On a robot's wrist a camera looks down beside the gripper, and this piece carries it from the tool bracket. Take the tool flange's centre as origin, with x and y in its face. The bracket's flat underside is 9.5 mm below that face and ends at y = 54; at y = 36 it has M5 threads at x = -41 and -8 and 3 mm dowels at x = -20 and 3. The M6 screws that hold the bracket to the flange have their heads on this underside, 6 mm high and reaching to y = 22.7. The camera's upright plate stands against y = 196 with M4 screws at x = -44 and -27. The camera body ends at x = -58, and a ring light hangs below, 17.5 mm under the face, with one M3 screw at (-44, 174). A calibration pin with an M6 screw stands at (-15, 186). All this weighs about 0.7 kg, and the view may sag by 0.1 mm. 120 a year.

Sag rules here, not strength. The space between the bracket's underside and the ring light is 7.94 mm, and a plate of exactly that thickness fills it and touches both.

In 6061-T6, about 50 mm wide, 6.9 N at 138 mm from the screws bends it by 6.9 × 138³ / (3 × 69,000 × 2,086) = 0.04 mm.

- The plate is 64 mm wide at the root, to take two screws and two dowels, and narrows to 48 mm at the camera. Its edge at x = -54 passes the camera by 4 mm.
- The dowels bring the camera back to within about 0.4 mm after service: their holes have 0.03 mm of play, and the camera is 155 mm away from dowels 23 mm apart, which makes 0.03 × 155 / 23 = 0.2 mm to either side of the middle, and 0.4 mm from one end of the play to the other. It need not be calibrated from scratch, but its offset must be checked and corrected before the robot works again.
- The end face has two M4 threads, 9 mm deep, for the upright plate. The pin's hole and the ring light's thread go through the face.

It is milled from plate: the outline, the reamed holes and the square end face need no special tool.

The model, in OpenSCAD:

```openscad
// Camera stay.

$fn = 96;

FIVE_16 = 7.94;
THREE_8 = 9.53;
PITCH_M4 = 0.7;
CLEAR_M5 = 5.5;
CLEAR_M6 = 6.6;
POINT = 0.3;  // height of a 118 degree drill's point, in diameters
eps = 0.3;

TOOL_HALF = 46;

// under the bracket, out to the camera
STAY_X0 = -54;
STAY_X1 = -6;
STAY_ROOT_X = 10;
STAY_ROOT_Y = 25;
STAY_SCREWS = [-41, -8];
STAY_DOWELS = [-20, 3];
STAY_ROW = 36;
STAY_END_SCREWS = [-44, -27];

CAMERA_X = -80;
CAMERA_Y = 174;
CAMERA_SIDE = 44;
CAMERA_LIGHT_SCREWS = 36;
CAMERA_FACE = CAMERA_Y + CAMERA_SIDE / 2;
LIGHT_TOP = -THREE_8 - FIVE_16;

PIN_AT = [-15, 186];

function unit(v) = v / norm(v);

// The arc of radius r in corner p of a counterclockwise outline, between its neighbours a and b.
function corner(a, p, b, r, steps = 24) =
    let (u = unit(a - p),
         v = unit(b - p),
         half = acos(u * v) / 2,
         centre = p + unit(u + v) * r / sin(half),
         start = atan2(-u[1], -u[0]) - 90,
         turn = 180 - 2 * half)
    [for (i = [0 : steps])
        centre + r * [cos(start + turn * i / steps), sin(start + turn * i / steps)]];

// An outline from [x, y, radius of that corner]; radius 0 leaves it sharp.
module rounded(points) {
    n = len(points);
    function xy(i) = [points[i % n][0], points[i % n][1]];
    polygon([for (i = [0 : n - 1])
        each (points[i][2] > 0
            ? corner(xy(i + n - 1), xy(i), xy(i + 1), points[i][2])
            : [xy(i)])]);
}

// A hole through the plate.
module drilled(at, d) {
    translate([at[0], at[1], LIGHT_TOP - eps])
        cylinder(d = d, h = FIVE_16 + 2 * eps);
}

// A blind tapped hole; its z points out of the metal.
module tapped(m, pitch, depth) {
    d = m - pitch;
    end = depth + 3 * pitch;
    rotate_extrude()
        polygon([
            [0, eps], [m / 2, eps], [m / 2, -depth],
            [d / 2, -depth], [d / 2, -end], [0, -end - POINT * d]
        ]);
}

module camera_plate_screws() {
    for (x = STAY_END_SCREWS)
        translate([x, CAMERA_FACE, LIGHT_TOP + FIVE_16 / 2])
            rotate([-90, 0, 0])
                tapped(4, PITCH_M4, 9);
}

module stay_plate() {
    difference() {
        translate([0, 0, LIGHT_TOP])
            linear_extrude(FIVE_16)
                rounded([
                    [STAY_X0, STAY_ROOT_Y, 3],
                    [STAY_ROOT_X, STAY_ROOT_Y, 3],
                    [STAY_ROOT_X, TOOL_HALF + FIVE_16, 20],
                    [STAY_X1, CAMERA_FACE, 3],
                    [STAY_X0, CAMERA_FACE, 0]
                ]);

        // bracket screws and reamed dowel holes
        for (x = STAY_SCREWS) drilled([x, STAY_ROW], CLEAR_M5);
        for (x = STAY_DOWELS) drilled([x, STAY_ROW], 3.03);

        // pin
        drilled(PIN_AT, CLEAR_M6);

        // light screw, tapped M3 through
        drilled([CAMERA_X + CAMERA_LIGHT_SCREWS, CAMERA_Y], 3);

        camera_plate_screws();
    }
}

stay_plate();
```
